- Holds a vertical gearmotor out beyond its support, over the knuckles of a hand.
- Datum: output shaft axis at the gearbox face. x runs toward the support, y to the back.
- Gearbox: 37 mm in diameter, centred at (5, 5). Six M3 threads on a 31 mm circle, at 15° and every 60°. A 12 mm boss, 6 mm high, surrounds the shaft.
- Support: flat bar from x 30 to 76 and y 17 to 29. At y 23 it has an M4 thread at x 35, an M4 clearance hole at 59.5 and a 4 mm dowel at 71.5.
- A 3 mm motor lead passes down at (5, 25.5).
- Load: 100 N down from a hand on the motor; its line of action passes through (14, 5).
- The motor must come off easily. 120 a year.

The plate is a cantilever with a motor on its end. I cut it from 4 mm 6061-T6: a broad head under the gearbox and a 16 mm wide tail over the bar. At the bar's edge, 100 N × 16 mm = 1.6 N m on 43 mm³ gives 37 MPa, plus some 24 MPa of twist.

A hand knob at x 35 is quick to undo, but it sits only 5 mm behind that edge and would take over 300 N alone. A screw from below, into a thread in the tail at x 59.5, has a lever of 29.5 mm and shares the load. The dowel enters a 4.03 mm hole at the far end and fixes one point.

Four of the six gearbox threads are used. The boss has a 12.3 mm hole, and a 5 mm notch in the rear edge lets the lead drop through. The outline is lasered; the holes that matter are finished in one jig.

The model, in CadQuery:

```python
"""Motor plate."""

import math
import cadquery as cq

SHEET = 3
THICK = 4
CORNER = 3
M3_CLEAR = 3.4
M4_CLEAR = 4.5
DOWEL_SLIP = 4.03
GEARBOX_D = 37
SLEEVE_T = 0.5
ECCENTRIC, MOTOR_TURN, FACE_CIRCLE = 7, 45, 31
BOSS_D = 12
PLATE_LEFT, PLATE_RIGHT, PLATE_FRONT, PLATE_BACK, TAIL_FRONT = -24, 25, -14, 30, 14
MOTOR_SCREW_ANGLES, LEAD_NOTCH = (75, 135, 255, 315), 5
UPRIGHT_X = 53
UPRIGHT_W = 46
UPRIGHT_Y = 14
SHELF_W = 12
KNOB_X = 35
TAIL_SCREW_X, GUIDE_X = 59.5, 71.5
LEAD_D = 3


def sin(degrees):
    return math.sin(math.radians(degrees))


def cos(degrees):
    return math.cos(math.radians(degrees))


def polar(radius, degrees, about=(0, 0)):
    return about[0] + radius * cos(degrees), about[1] + radius * sin(degrees)


SPINE_Y = UPRIGHT_Y + SHEET
UPRIGHT_RIGHT = UPRIGHT_X + UPRIGHT_W / 2
SHELF_Y = SPINE_Y + SHELF_W / 2
MOTOR_CENTRE = polar(ECCENTRIC, MOTOR_TURN)
MOTOR_SCREWS = [polar(FACE_CIRCLE / 2, angle, MOTOR_CENTRE) for angle in MOTOR_SCREW_ANGLES]
SLEEVE_R = GEARBOX_D / 2 + 0.05 + SLEEVE_T
LEAD_AT = polar(SLEEVE_R + LEAD_D / 2, 90, MOTOR_CENTRE)


outline = [
    (PLATE_LEFT, PLATE_FRONT),
    (PLATE_RIGHT, PLATE_FRONT),
    (PLATE_RIGHT, TAIL_FRONT),
    (UPRIGHT_RIGHT, TAIL_FRONT),
    (UPRIGHT_RIGHT, PLATE_BACK),
    (PLATE_LEFT, PLATE_BACK),
]

plate = (
    cq.Workplane("XY")
    .polyline(outline)
    .close()
    .extrude(-THICK)
    .edges("|Z")
    .edges("not (<X and <Y)")
    .fillet(CORNER + 1)
    .edges("|Z")
    .edges("<X and <Y")
    .fillet(9)
)

plate = (
    plate.faces(">Z")
    .workplane(origin=(0, 0, 0))
    .pushPoints([(LEAD_AT[0], PLATE_BACK)])
    .slot2D(2 * (PLATE_BACK - LEAD_AT[1]) + LEAD_NOTCH, LEAD_NOTCH, 90)
    .cutBlind(-THICK)
    .pushPoints([(0, 0)])
    .hole(BOSS_D + 0.3)
    .pushPoints(MOTOR_SCREWS)
    .hole(M3_CLEAR)
    .pushPoints([(KNOB_X, SHELF_Y)])
    .hole(M4_CLEAR)
    .pushPoints([(TAIL_SCREW_X, SHELF_Y)])
    .hole(4)
    .pushPoints([(GUIDE_X, SHELF_Y)])
    .hole(DOWEL_SLIP)
)

result = plate
```
